Needed: the piece that holds a stepper motor, with its built-in lead screw, upright-faced on the base plate of a small syringe pump. 200 a year.

Datum: the base's top face, the screw's axis 22 mm above it, and the end of a guide rail that runs parallel to the screw. Left and right are as seen from the motor.
- Motor: NEMA 17, 42.3 mm square and 34 long, pilot 22 mm, four M3 threads on a 31 mm square. It stands on the side away from the rail.
- Rail: 9 mm wide and 6.5 high, its middle 18.5 mm to the left of the axis. Its block, 20 wide and 10 high, should end its travel against this piece.
- Base: two countersunk holes, 8 mm to each side of the axis and 3 mm beyond the rail's end. M3 screws stand 6 mm out of them.
- Room: 41.5 mm from the rail's end to the cover for piece and motor; 24 mm to the right, 24.5 above.
- Thrust: 85 N, both ways.

Motor and piece share 41.5 mm, which leaves 7.5 for the plate. I take 6 mm, so the foot's M3 threads sit in its middle with 1.5 mm of wall. The thrust acts 22 mm above the base: 85 x 22 = 1870 N mm. Across the foot, less its two threads, that is 1870 / 234 = 8 N/mm².

The plate is 45 mm wide and 43 high. It reaches 24 mm to the left of the axis and 21 to the right, so the rail's block meets it over 15.5 mm of its width at the end of its travel.

The motor's screws come from the rail's side. Their heads sink 3.5 mm into the plate and stay out of the block's way. The pilot's bore is 22.2 mm, a free fit, so the motor can settle on the line of its nut before the screws are tightened. Three of them are tightened with the piece on the base. The lower left one is out of the key's reach there: its axis is 6.5 mm above the base, level with the rail's top, and the rail's end stands in front of its lower half. It is put in beforehand, run down but not tight. The rail keeps it from backing out, and the other three hold the 85 N, with 43 N on a screw at most.

It is milled from 6061, both faces and then the foot, and anodised.

The model, in OpenSCAD:

```openscad
/*
Pump mount, drawn where it stands in the whole machine.

The base's top face is at z = 29, the screw's axis at y = 58 and z = 51, the rail's end at x = 274.
The motor is toward +x, the rail toward -x and to the left, which is -y.
*/

$fn = 96;
eps = 0.01;

// M3 screws
D = 3;
PITCH = 0.5;
TAP_DRILL = 2.5;
CLEARANCE = 3.4;
COUNTERBORE = 6;

LEAD_IN = 0.4;
MOTOR_HOLES = 31;
MOTOR_PILOT = 22;
PILOT_HOLE = MOTOR_PILOT + 0.2;
PUMP_Z = 51;
PUMP_SCREW_Y = 58;
PUMP_MOUNT_X = [274, 280];

MOUNT_SCREW_LENGTH = 12;
MOUNT_SCREW_GRIP = 6;
MOUNT_SCREW_SPACING = 16;
MOTOR_SCREW_GRIP = 2.5;

z0 = 29;
thickness = PUMP_MOUNT_X[1] - PUMP_MOUNT_X[0];

function pair(middle, spacing) = [middle - spacing / 2, middle + spacing / 2];

// The plate's outline, with y to the right and z up.
module outline(y0, y1, top, radius) {
    hull() {
        translate([y0, z0])
            square([y1 - y0, top - z0 - radius]);
        for (y = [y0 + radius, y1 - radius])
            translate([y, top - radius])
                circle(radius);
    }
}

// A bore that takes the motor's pilot, with its lead-in at the top, z = thickness.
module pilot_hole() {
    translate([0, 0, -eps])
        cylinder(d = PILOT_HOLE, h = thickness + 2 * eps);
    translate([0, 0, thickness - LEAD_IN])
        cylinder(r1 = PILOT_HOLE / 2, r2 = PILOT_HOLE / 2 + LEAD_IN + eps, h = LEAD_IN + eps);
}

// A clearance hole, counterbored from below.
module motor_screw_hole() {
    translate([0, 0, -eps])
        cylinder(d = CLEARANCE, h = thickness + 2 * eps);
    translate([0, 0, -eps])
        cylinder(d = COUNTERBORE, h = thickness - MOTOR_SCREW_GRIP + eps);
}

// A blind threaded hole that ends in a drill's point of 140 degrees.
module threaded(depth) {
    drill_depth = depth + 2 * PITCH;
    rotate_extrude()
        polygon([
            [0, -eps],
            [D / 2, -eps],
            [D / 2, depth],
            [TAP_DRILL / 2, depth],
            [TAP_DRILL / 2, drill_depth],
            [0, drill_depth + TAP_DRILL / 2 * tan(20)]
        ]);
}

difference() {
    translate([PUMP_MOUNT_X[0], 0, 0])
        rotate([90, 0, 90])
            linear_extrude(thickness)
                outline(PUMP_SCREW_Y - 24, PUMP_SCREW_Y + 21, PUMP_Z + 21, 2);

    translate([PUMP_MOUNT_X[0], PUMP_SCREW_Y, PUMP_Z])
        rotate([90, 0, 90])
            pilot_hole();

    for (y = pair(PUMP_SCREW_Y, MOTOR_HOLES), z = pair(PUMP_Z, MOTOR_HOLES))
        translate([PUMP_MOUNT_X[0], y, z])
            rotate([90, 0, 90])
                motor_screw_hole();

    for (y = pair(PUMP_SCREW_Y, MOUNT_SCREW_SPACING))
        translate([PUMP_MOUNT_X[0] + thickness / 2, y, z0])
            threaded(MOUNT_SCREW_LENGTH - MOUNT_SCREW_GRIP + 1.5 * PITCH);
}
```
